In a dosing pump, a ball nut on a vertical screw moves this piece, which pushes a plunger 40 mm in front of the screw with up to 650 N. Heights count from the nut's flange face, other sizes from the screw axis. The nut's body is 24 mm across and 30 mm long, with four M4 screws on a 32 mm circle, at 45°. A rail slider gives the guidance: its face lies 3 mm behind the axis, centred 48 mm to one side and 18.5 mm up, with M4 threads on a 26 mm square. The plunger's arm bolts on 17 mm in front, by M4 screws 17.5 mm to each side, 5.5 and 16.5 mm up. Opposite the rail, 22 mm out, a sensor flag takes two M3 screws, 3 and 12 mm behind the axis and 15 mm up. The upper stop meets it 30 mm up and reaches 29 mm sideways. Rail and screw are never perfectly parallel. 200 a year.

Pushing 40 mm off the screw makes a couple of 650 N × 40 mm = 26 N·m, and the slider has to take it. The load reaches the slider as twist in a side wing. At 12 mm thick and 30 mm high, the wing's root sees about 23 MPa in shear, so 6061 is ample. I mill body and wing from one block, which saves a joint in that path.

The nut's bore is 24.5 mm, leaving 0.25 mm all round. The rail places the carriage and the screw places the nut, whose screws are tightened last, so an offset between the two forces neither. Once those screws are tight, the nut floats no more: where rail and screw run out of parallel, the nut still pushes the screw sideways along the stroke, so the two must be mounted closely parallel.

The body is 30 mm high, to meet the stop. The slider's upper screws lie 31.5 mm up, so the wing rises to 37 mm, but only from 30 mm sideways outward, where it slips past the stop with 1 mm to spare.

CAD program (build123d, mm):

```python
"""Carriage."""

import math
from dataclasses import dataclass
from build123d import *

UP = (0, 0, 1)
TO_REAR = (1, 0, 0)
TO_NEAR = (0, -1, 0)
SIDES = (-1, 1)
ON, UNDER = (Align.CENTER, Align.CENTER, Align.MIN), (Align.CENTER, Align.CENTER, Align.MAX)
PITCH = {2.5: 0.45, 3: 0.5, 4: 0.7, 5: 0.8, 6: 1, 8: 1.25}
CLEARANCE = {2.5: 2.9, 3: 3.4, 4: 4.5, 5: 5.5, 6: 6.6, 8: 9}
POINT = math.tan(math.radians(20))  # height of a 140 degree drill point, for each mm of radius
LEAD_IN = 0.5  # chamfer at the mouth of every reamed or bored hole


@dataclass(frozen=True)
class Holes:
    """Like holes: their mouths, the way they go in, and their size."""
    name: str
    spots: list
    into: tuple
    d: float
    depth: float
    kind: str = "drilled"  # or tapped, reamed, bored, flat
    blind: bool = False
    sink: tuple = (0, 0)  # counterbore, diameter and depth
    pitch: float = 0
    run_on: float = 0  # how much further the first drill goes
    cone: float = 0  # diameter of a 90 degree countersink

    @property
    def pilot(self):
        return {"tapped": round(self.d - self.pitch + 0.01, 1), "reamed": round(self.d - 0.2, 1)}.get(self.kind, self.d)


def clear(name, spots, into, m, depth, sink=(0, 0)):
    return Holes(name, spots, into, CLEARANCE[m], depth, sink=sink)


def tapped(name, spots, into, m, depth, blind=True, pitch=None, run_on=None, sink=(0, 0)):
    pitch = pitch or PITCH[m]
    return Holes(name, spots, into, m, depth, "tapped", blind, sink, pitch, run_on or 3 * pitch)


def bored(name, spots, into, d, depth, blind=True):
    return Holes(name, spots, into, d, depth, "bored", blind)


def mouths(holes, down=0):
    """A place in each hole, with z pointing out of it."""
    return [Location(Plane(Vector(spot) + Vector(holes.into) * down, z_dir=-Vector(holes.into))) for spot in holes.spots]


def drill(*groups):
    """Cuts these holes in the part that is being built."""
    for holes in groups:
        with Locations(*mouths(holes)):
            Cylinder(holes.d / 2, holes.depth, align=UNDER, mode=Mode.SUBTRACT)
            if holes.sink[1]:
                Cylinder(holes.sink[0] / 2, holes.sink[1], align=UNDER, mode=Mode.SUBTRACT)
            if holes.cone:
                Cone(holes.d / 2, holes.cone / 2, (holes.cone - holes.d) / 2, align=UNDER, mode=Mode.SUBTRACT)
            if holes.kind in ("reamed", "bored"):
                Cone(holes.d / 2, holes.d / 2 + LEAD_IN, LEAD_IN, align=UNDER, mode=Mode.SUBTRACT)
        if holes.blind and holes.kind not in ("bored", "flat"):
            radius = holes.pilot / 2
            with Locations(*mouths(holes, holes.depth + holes.run_on)):
                Cone(0, radius, radius * POINT, align=UNDER, mode=Mode.SUBTRACT)
                if holes.run_on:
                    Cylinder(radius, holes.run_on, align=ON, mode=Mode.SUBTRACT)


def rect(u0, u1, v0, v1, radius=0):
    return [(u0, v0, radius), (u1, v0, radius), (u1, v1, radius), (u0, v1, radius)]


def square(half):
    return [(a * half, b * half) for a, b in ((-1, -1), (1, -1), (1, 1), (-1, 1))]


def outline(corners):
    """The face within these corners."""
    if sum(a[0] * b[1] - a[1] * b[0] for a, b in zip(corners, corners[1:] + corners[:1])) < 0:
        corners = corners[::-1]
    with BuildSketch() as shape:
        Polygon(*[corner[:2] for corner in corners], align=None)
        for u, v, *radius in corners:
            if any(radius):
                fillet(shape.vertices().sort_by_distance((u, v, 0))[0], radius[0])
    return shape.sketch


SCREW_OFF_PLATE = 30
NUT_D = 24
NUT_L = 40
NUT_FLANGE = (40, 30, 10)
NUT_PCD = 32
NUT_SCREWS = square(round(NUT_PCD / 2 / math.sqrt(2), 2))
CARRIAGE_H = NUT_L - NUT_FLANGE[2]
THRUST_HALF = 29
RAIL_Y = -48
RAIL_SEAT = 1
SLIDER_H = 28
SLIDER_SCREW = 13
WING_T, WING_H, WING_ROOT, WING_END = 12, 37, -THRUST_HALF - 1, RAIL_Y - 18
WING_BACK = SCREW_OFF_PLATE + RAIL_SEAT - SLIDER_H
CARRIAGE_FRONT, CARRIAGE_HALF, CARRIAGE_BACK, WING_FRONT = -17, 22, 18, WING_BACK - WING_T
CARRIAGE = [(CARRIAGE_FRONT, -CARRIAGE_HALF, 0.5), (WING_FRONT, -CARRIAGE_HALF, 7), (WING_FRONT, WING_END, 1), (WING_BACK, WING_END, 1), (WING_BACK, -CARRIAGE_HALF, 7),
            (CARRIAGE_BACK, -CARRIAGE_HALF, 1), (CARRIAGE_BACK, CARRIAGE_HALF, 1), (CARRIAGE_FRONT, CARRIAGE_HALF, 1)]
CARRIAGE_STEP = rect(CARRIAGE_FRONT - 10, CARRIAGE_BACK + 10, WING_ROOT, CARRIAGE_HALF + 10)  # only the wing rises past the upper stop
ARM_SCREWS = [(s * 17.5, z) for s in SIDES for z in (5.5, 16.5)]
FLAG_SCREWS = (3, 12)
CARRIAGE_RAIL = clear("rail screws", [(WING_FRONT, RAIL_Y + y, WING_H / 2 + z) for y, z in square(SLIDER_SCREW)], TO_REAR, 4, WING_T)
NUT_FLOAT = 0.25  # the rail places the carriage and the screw places the nut, whose screws are tightened last
CARRIAGE_HOLES = [bored("ball nut", [(0, 0, 0)], UP, NUT_D + 2 * NUT_FLOAT, CARRIAGE_H, blind=False), tapped("nut screws", [(x, y, 0) for x, y in NUT_SCREWS], UP, 4, 11.2), CARRIAGE_RAIL,
                  tapped("arm screws", [(CARRIAGE_FRONT, y, z) for y, z in ARM_SCREWS], TO_REAR, 4, 7.8),
                  tapped("flag screws", [(x, CARRIAGE_HALF, CARRIAGE_H / 2) for x in FLAG_SCREWS], TO_NEAR, 3, 5.4)]

with BuildPart() as carriage:
    extrude(outline(CARRIAGE), WING_H)
    extrude(Plane.XY.offset(CARRIAGE_H) * outline(CARRIAGE_STEP), WING_H - CARRIAGE_H, mode=Mode.SUBTRACT)
    drill(*CARRIAGE_HOLES)

result = carriage.part
```
